This conductor takes L3 out of the tap end of a busbar fitting, at up to 630 A.

Measure from the tee's crossing at the bars' lower edge, with the tap at −x. Inside the housing, which ends at x = −265, five conductors lie packed, the live ones at 5.5 pitch, and L3 keeps to y = −3.75. An end plate 2.5 thick closes the housing round the pack, so the spread can start only beyond it. The joint pack wants the blade at y = −13.75, with its tip at x = −356: tinned copper, 4 thick, 60 high, straight and bare for the last 44. It is pushed on endways.

A copper link, 4 thick, will be welded on the top edge from x = −108 to −48. A packing block starts at x = −41.75. All but the bare end gets 0.75 of coating and tape.

The joint pack's 4 × 60 mm blade carries 2.63 A/mm², so flat bar of that size runs from end to end. It is oxygen-free copper because of the weld on its edge.

The 10 mm shift from pack to blade is a shallow double bend between 7 and 35 mm beyond the housing, at about 20°. Its middle radius is 15, which is 13 inside or more than three thicknesses. With that radius the first bend starts 4.4 mm out, past the end plate, and the second ends well before the bare length.

The inner end stops at x = −44. That gives the weld 4 mm to run out on and still leaves room for the tape before the packing block. This end is rounded to 1 mm all round, as are the long edges, because tape closes over it. The outer tip is bevelled at 20° on both faces, down to 2.5 mm. The bar is tinned only once the link is welded on, so that no tin gets into the weld.

CAD program (FreeCAD, mm):

```python
"""L3 tap bar."""

import math
import FreeCAD as App
import Part
from FreeCAD import Vector

Z = Vector(0, 0, 1)
TAP_LEG = 265
POLES = ("PE", "L1", "L2", "L3", "N")
LIVE = POLES[1:]
BAR_T, PE_T = 4, 2
TAP_BAR_H = 60
EDGE_R = {BAR_T: 1, PE_T: 0.5}  # the corners of bars and links are rounded, so that they don't cut the insulation
EPOXY, TAPE_T, TAPE_LAYERS = 0.25, 0.125, 2  # a seamless coat on each welded conductor, and layers of half-lapped tape over it
FILM = EPOXY + TAPE_LAYERS * 2 * TAPE_T
STACK_PITCH = BAR_T + 2 * FILM
STACK = PE_T + len(LIVE) * STACK_PITCH
TIP_PITCH, PE_TIP = 15.5, -35
TAP_TIP = 91
TIP_BEVEL, TIP_LAND = 20, {BAR_T: 2.5, PE_T: 1.2}  # angle of the lead-in on both faces, and what it leaves of the end
FAN_FROM, FAN_TO, FAN_R = 7, 35, 15
THICK = {"PE": PE_T, **{pole: BAR_T for pole in LIVE}}
IN_STACK = {"PE": (PE_T - STACK) / 2, **{pole: PE_T - STACK / 2 + (k + 0.5) * STACK_PITCH for k, pole in enumerate(LIVE)}}
AT_TIP = {"PE": PE_TIP, **{pole: IN_STACK["L2"] + (k - 1) * TIP_PITCH for k, pole in enumerate(LIVE)}}
LINK_OUT = 108  # crossing to the far edge of a link's legs, which leaves room on both sides of them for the bolts that tie the housing's walls together
LINK_IN = LINK_OUT - TAP_BAR_H
TAP_BAR_END = LINK_IN - 4  # the weld runs out on the bar


def ribbon(path, radii, t):
    """A band t thick along path, bent at each corner to its middle radius."""
    ways = [(b - a).normalize() for a, b in zip(path, path[1:])]
    edges, starts, ends = [], [], []
    for half in (t / 2, -t / 2):
        start = path[0] + Z.cross(ways[0]) * half
        starts.append(start)
        for point, a, b, radius in zip(path[1:], ways, ways[1:], radii):
            turn = a.cross(b).z
            corner = point + Z.cross(a + b) * (half / (1 + a.dot(b)))
            r = radius - half * math.copysign(1, turn)
            angle = a.getAngle(b)
            reach = r * math.tan(angle / 2)
            arc_start, arc_end = corner - a * reach, corner + b * reach
            middle = corner + (b - a).normalize() * (r / math.cos(angle / 2) - r)
            edges.append(Part.LineSegment(start, arc_start).toShape())
            edges.append(Part.Arc(arc_start, middle, arc_end).toShape())
            start = arc_end
        end = path[-1] + Z.cross(ways[-1]) * half
        edges.append(Part.LineSegment(start, end).toShape())
        ends.append(end)
    edges.append(Part.LineSegment(*starts).toShape())
    edges.append(Part.LineSegment(*ends).toShape())
    return Part.Face(Part.Wire(Part.sortEdges(edges)[0]))


def tap_path(pole):
    y, tip = -IN_STACK[pole], -AT_TIP[pole]
    return [
        Vector(-TAP_LEG - TAP_TIP, tip, 0),
        Vector(-TAP_LEG - FAN_TO, tip, 0),
        Vector(-TAP_LEG - FAN_FROM, y, 0),
        Vector(-TAP_BAR_END, y, 0),
    ], [FAN_R, FAN_R]


def on_edge(path, radii, t, height, r):
    """A flat section with corners of radius r, which stands on edge along path; its far end is rounded too."""
    part = ribbon(path, radii, t).extrude(Z * height)
    rims = [e for e in part.Edges if e.BoundBox.ZLength < 1e-3 and not math.isclose(e.Length, t, abs_tol=1e-6)]
    end = [e for e in part.Edges if e.BoundBox.XMin > path[-1].x - 1e-3]
    return part.makeFillet(r, rims + end)


def bar(pole, path, radii, height):
    """The bare end at the start of path is bevelled to enter the joint pack."""
    t = THICK[pole]
    part = on_edge(path, radii, t, height, EDGE_R[t])
    place, land = path[0], TIP_LAND[t] / 2
    length = t / 2 / math.tan(math.radians(TIP_BEVEL))
    bevels = []
    for side in (1, -1):
        points = [
            place + Vector(0, side * land, 0),
            place + Vector(0, side * (land + t / 2), 0),
            place + Vector(length, side * (land + t / 2), 0),
        ]
        bevels.append(Part.Face(Part.makePolygon(points + points[:1])).extrude(Z * height))
    return part.cut(bevels)


pole = "L3"

path, radii = tap_path(pole)

result = bar(pole, path, radii, TAP_BAR_H)
Part.show(result)
```
